- Two flat levers on a die-cast aluminium tape feeder each need a fixed pivot. One part must serve both places.
- Lever A locks the tape guide. It is 1.5 mm thick with a 6 mm reamed hole and turns 40°. A DIN 137 M6 wave washer, 12 mm across, lies on it and must stay pressed so that the lever holds its position.
- Lever B belongs to the bank clamp. It is 2 mm thick with a 6 mm reamed hole, reaches 70 mm from its pivot and turns 15°. It must swing freely without tipping.
- Both levers lie on a machined or cast face with a 4 mm reamed hole. For A the hole is 6 mm deep and open behind, with at least 3 mm free. For B it is deeper than 7 mm.
- Load: an estimated 60 N sideways from lever B, still to be tested.
- Indoor use, paper dust, occasional grease.
- 6,000 a year, two per feeder.

One headed pin can serve both levers if its journal suits the thicker one and the washer fills the rest over the thinner one.

- **Journal:** 5.95 mm in a 6 mm hole, 2.2 mm long. The 2 mm lever keeps 0.2 mm of end play. Over the 1.5 mm lever 0.7 mm remains, where the wave washer is squeezed and gives friction.
- **Stem:** 4.03 mm, pressed into the 4 mm hole. The step up to the journal is almost 1 mm wide and lands on the casting, so the press depth sets the play by itself. The stem is 7 mm long. In the 6 mm hole its end stands out 1 mm, where there is room.
- **Head:** 11.5 mm across and 1.5 mm thick. It covers nearly the whole washer and keeps the 70 mm lever from tipping.

Free-cutting steel suits a pin turned complete in one chucking. Nickel plating protects it from rust. At 60 N, about 1 mm from the face, the stem sees only some 10 MPa.

CAD program (OpenSCAD, mm):

```openscad
// Clamp pivot.

$fn = 96;

PLATE = 2;
PLAY = 0.05;    // off a running shaft
GRIP = 0.03;    // on a pressed one

start = -7;
shank = [4 + GRIP, 7];              // diameter, length
journal = [6 - PLAY, PLATE + 0.2];
head = [11.5, 1.5];
end = 0.3;                          // a chamfer at each end

top = journal[1] + head[1];

// A round piece along z from start
rotate_extrude()
    polygon([
        [0, start],
        [shank[0] / 2 - end, start],
        [shank[0] / 2, start + end],
        [shank[0] / 2, start + shank[1]],
        [journal[0] / 2, start + shank[1]],
        [journal[0] / 2, start + shank[1] + journal[1]],
        [head[0] / 2, start + shank[1] + journal[1]],
        [head[0] / 2, start + shank[1] + top - end],
        [head[0] / 2 - end, start + shank[1] + top],
        [0, start + shank[1] + top]
    ]);
```
